In a robot's spring balancer, a hard-chromed 40 mm rod slides 215 mm through the end of a drum, and this piece guides it. The drum's outer end face is the datum; its head has a 70 mm bore and four M8 threads on a 92 mm circle. Inside, the innermost spring leaves 110 mm free across, down to 250 mm behind the datum. Outside, the rod's eye comes within 19 mm of it; the eye's end is 48 × 40 mm, and the four threads lie at 45° to its sides. Spring seat and springs hang on the rod with about 450 N, 515 mm behind the datum. Bought lined bushes (40 × 44 × 40) and a wiper (40 × 50 × 7) are to be used, since clay dust settles on the rod; 150 guides a year.

The weight hangs far behind the drum's face, so the guide reaches in after it. A barrel 150 mm long stands inside the inner spring and holds one bush at each end, with their middles 118 mm apart.

The inner bush, 130 mm behind the face, then takes 450 × (385 + 118) / 118 = 1.9 kN if the rod gets no help from its eye. On 40 × 40 mm that is 1.2 MPa, which is low for a lined bush.

The guide is turned from C45 bar. Between the bushes the bore is 42 mm, so the rod touches only the linings, and a step 1 mm high stops each bush. Both edges of the 42 mm bore are left square, broken by 0.2 mm at most: a 1 mm chamfer, as on the guide's other edges, would take the step's whole height, and a bush pressed against that cone could close in on the rod. The 112 mm flange, 12 mm thick, takes the four screws. A 3 mm rim in front of it gives the wiper its depth, and ends 15 mm out, 4 mm short of the rod's eye. The screws' heads end 20 mm out, 1 mm past the eye's nearest point, but stand about 8 mm clear of its corners.

The model, in FreeCAD:

```python
"""Rod guide."""

import math
import FreeCAD as App
import Part
from FreeCAD import Vector


def polar(radius, angle):
    return radius * math.cos(math.radians(angle)), radius * math.sin(math.radians(angle))


STOCK = 3
SLIP = 0.06
CLEAR = {3: 3.4, 4: 4.5, 5: 5.5, 6: 6.6, 8: 9, 10: 11, 12: 13.5, 16: 17.5, 20: 22}
EDGE = 1  # the chamfer on its edges

# two bushes far apart carry the seat and the springs' weight, behind a wiper; the square edges between them stop them
OUTSIDE = [
    ((70 - SLIP) / 2 - EDGE, -150), ((70 - SLIP) / 2, -150 + EDGE), ((70 - SLIP) / 2, 0),
    (112 / 2 - EDGE, 0), (112 / 2, EDGE), (112 / 2, 12 - EDGE), (112 / 2 - EDGE, 12),
    (70 / 2, 12), (70 / 2, 15 - EDGE), (70 / 2 - EDGE, 15),
]
INSIDE = [
    (44 / 2 + EDGE, -150), (44 / 2, -150 + EDGE), (44 / 2, -110),
    (42 / 2, -110), (42 / 2, -32),
    (44 / 2, -32), (44 / 2, 8 - EDGE), (44 / 2 + EDGE, 8),
    (50 / 2, 8), (50 / 2, 15 - EDGE), (50 / 2 + EDGE, 15),
]
ROD_GUIDE_HOLES = [polar(92 / 2, 45 + 360 * k / 4) for k in range(4)]


def spun(profile):
    """A body of revolution about z from its half section (r, z)."""
    points = [Vector(r, 0, z) for r, z in profile]
    face = Part.Face(Part.makePolygon(points + points[:1]))
    return face.revolve(Vector(0, 0, 0), Vector(0, 0, 1), 360)


body = spun(OUTSIDE + INSIDE[::-1])
holes = [Part.makeCylinder(CLEAR[8] / 2, 13 + STOCK, Vector(x, y, 12 - 13)) for x, y in ROD_GUIDE_HOLES]

result = body.cut(holes)
Part.show(result)
```
